Please design the lower guide of a lifting column. It hangs under a moving sleeve and slides on a fixed 95 mm tube. Heights are from its lower end.

- Sleeve: bore 120 mm, outside 133 mm. Its foot stands at 220 mm and has a 4 mm lip. A clamp ring lies on the lip at 224 mm, with eight M6 threads evenly spaced on a 142 mm circle, one of them 17.5° clockwise from the key, seen from above; their screws come from below and must nip the lip.
- Guide strip 25 × 1.5 mm, from 11 mm up. Wiper 104 × 7 mm at the lower end.
- Key: its plate, 58 × 18 mm, is centred at 105 mm and seats 56 mm from the axis, with two M5 screws 44 mm apart. The key itself is 30 × 12 mm and reaches the tube.
- A 6 mm pin in the sleeve, at 235 mm and in line with the key, reaches in to 56.4 mm from the axis and sets the angle.
- At full lift a piston lands on the top, at 249 mm.

The strip takes 9.3 kN sideways. Outdoors, greased, 150 a year.

The side load sets the section. Just under the flange 9.3 kN acts on a lever of about 180 mm, or 1.7 kN·m. A 114 mm tube with a 96.4 mm bore has 71,000 mm³, so it sees 24 MPa. Aluminium 6061-T6 is ample and keeps the moving mass down. It is turned from tube, each end in its own chucking.

The bore clears the fixed tube by 0.7 mm a side, so only the strip takes the side load. A 119.9 mm pilot centres the sleeve. The recess for the lip is 3.9 mm deep, so the 4 mm lip stands 0.1 mm proud, and the screws squeeze the lip before flange and clamp can meet.

A milled flat, 1 mm deep, seats the key's plate, and the key passes through a window. The pin stands in a slot 12 mm long, clear of both its ends, so it sets the angle and carries no lift load. An M6 hole takes a grease nipple for the bore.

CAD program (FreeCAD, mm):

```python
"""Guide skirt. Its lower end lies at z = 174, so a height from there is z less 174; the key is on +x."""

import math
import FreeCAD as App
import Part
from FreeCAD import Vector

LIFT_TRAVEL = 130  # up and down from mid height
SLIP = 0.1
EDGE = 0.5
LEAD_IN = 1
CLEARANCE = {3: 3.4, 4: 4.5, 5: 5.5, 6: 6.6, 8: 9, 10: 11, 12: 13.5}
HUB_TOP = 37
WELD_ROOM = 7  # between the hub at the fixed tube's foot and the lowered wiper, for the tube's 5 mm weld fillet
KEY_ANGLE = 245
KEY_Z = 279
SLOT_W = 12.2
GUIDE_L = 30
GUIDE_PLATE = (58, 18)
GUIDE_PITCH = 44
SKIRT_FLAT = 56
PISTON_FOOT = 553
SLEEVE_BORE = 120
SLEEVE_FOOT = 394
SKIRT_D, SKIRT_BORE, SKIRT_NECK, SKIRT_FLANGE_D, SKIRT_FLANGE_Z = 114, 96.4, 128, 152, 384
LIP_H, LIP_NIP, LIP_SEAT_D, SKIRT_SCREWS, SKIRT_PCD = 4, 0.1, 133.4, 8, 142
SKIRT_FOOT, SKIRT_TOP, NIPPLE_Z = HUB_TOP + WELD_ROOM + LIFT_TRAVEL, PISTON_FOOT - LIFT_TRAVEL, 218
BUSH_D, BUSH_Z, BUSH_H, WIPER_D, WIPER_H = 98.3, 185, 25, 104, 7
SKIRT_PIN_D, SKIRT_PIN_L, SKIRT_PIN_Z, SKIRT_SLOT_L = 6, 8, 409, 12  # the clamp ring covers the pin
CLAMP_BORE = 129
CLAMP_Z = (SLEEVE_FOOT + LIP_H, 701)
SCREW_ANGLE = 205
X = Vector(1, 0, 0)
Z = Vector(0, 0, 1)


def polar(r, angle, z=0):
    return Vector(r * math.cos(math.radians(angle)), r * math.sin(math.radians(angle)), z)


def ring_of(pcd, count, z=0, start=0):
    """Points on a bolt circle."""
    return [polar(pcd / 2, start + 360 * k / count, z) for k in range(count)]


def turn(points):
    """Points (d, z) of the half section, turned about Z; the seams lie on -x, clear of the key."""
    outline = [Vector(-d / 2, 0, z) for d, z in points]
    return Part.Face(Part.makePolygon(outline + outline[:1])).revolve(Vector(0, 0, 0), Z, 360)


def slot(x, z, length, width, depth):
    """An upright slot, cut along +x from x."""
    r, h = width / 2, (length - width) / 2
    a, b = Vector(x, -r, z - h), Vector(x, -r, z + h)
    c, d = Vector(x, r, z + h), Vector(x, r, z - h)
    wire = Part.Wire([
        Part.LineSegment(a, b).toShape(),
        Part.Arc(b, Vector(x, 0, z + h + r), c).toShape(),
        Part.LineSegment(c, d).toShape(),
        Part.Arc(d, Vector(x, 0, z - h - r), a).toShape(),
    ])
    return Part.Face(wire).extrude(X * depth)


def key_window():
    x = SKIRT_BORE / 2 - 1
    return slot(x, KEY_Z, GUIDE_L + 2 * SLIP, SLOT_W, SKIRT_D / 2 - x)


def skirt_slot():
    """The sleeve's pin stands in it, clear of both ends, and clocks the sleeve to the guide key."""
    return slot(CLAMP_BORE / 2 - SKIRT_PIN_L - 2 * SLIP, SKIRT_PIN_Z, SKIRT_SLOT_L, SKIRT_PIN_D + SLIP, SKIRT_PIN_L)


pilot = SLEEVE_BORE - SLIP
bush_top = BUSH_Z + BUSH_H + 2 * SLIP
skirt = turn([
    # outside, from the foot up
    (WIPER_D + 2 * EDGE, SKIRT_FOOT),
    (SKIRT_D - 2 * LEAD_IN, SKIRT_FOOT),
    (SKIRT_D, SKIRT_FOOT + LEAD_IN),
    (SKIRT_D, SKIRT_FLANGE_Z - 7),
    (SKIRT_NECK, SKIRT_FLANGE_Z),
    (SKIRT_FLANGE_D - 2 * EDGE, SKIRT_FLANGE_Z),
    (SKIRT_FLANGE_D, SKIRT_FLANGE_Z + EDGE),
    (SKIRT_FLANGE_D, CLAMP_Z[0] - LIP_NIP),
    (LIP_SEAT_D, CLAMP_Z[0] - LIP_NIP),
    (LIP_SEAT_D, SLEEVE_FOOT),
    (pilot, SLEEVE_FOOT),
    (pilot, SKIRT_TOP - LEAD_IN),
    (pilot - 2 * LEAD_IN, SKIRT_TOP),
    # bore, from the top down
    (SKIRT_BORE, SKIRT_TOP),
    (SKIRT_BORE, bush_top),
    (BUSH_D, bush_top),
    (BUSH_D, BUSH_Z),
    (SKIRT_BORE, BUSH_Z),
    (SKIRT_BORE, SKIRT_FOOT + WIPER_H),
    (WIPER_D, SKIRT_FOOT + WIPER_H),
    (WIPER_D, SKIRT_FOOT + EDGE),
])

# flat for the guide key's plate
flat_h = GUIDE_PLATE[0] + 4
skirt = skirt.cut(Part.makeBox(SKIRT_D, 2 * SKIRT_D, flat_h, Vector(SKIRT_FLAT, -SKIRT_D, KEY_Z - flat_h / 2)))
skirt = skirt.cut(key_window())
skirt = skirt.cut(skirt_slot())

# nipple hole M6 and key screw holes M5, from the axis out through the wall
holes = [Part.makeCylinder(6 / 2, SKIRT_D, Vector(0, 0, NIPPLE_Z), X)]
holes += [Part.makeCylinder(5 / 2, SKIRT_D, Vector(0, 0, KEY_Z + s * GUIDE_PITCH / 2), X) for s in (-1, 1)]
# flange screw holes
holes += [Part.makeCylinder(CLEARANCE[6] / 2, CLAMP_Z[0] - SKIRT_FLANGE_Z, p, Z)
          for p in ring_of(SKIRT_PCD, SKIRT_SCREWS, SKIRT_FLANGE_Z, SCREW_ANGLE - KEY_ANGLE + 180 / SKIRT_SCREWS)]
for hole in holes:
    skirt = skirt.cut(hole)

result = skirt.removeSplitter()
Part.show(result)
```
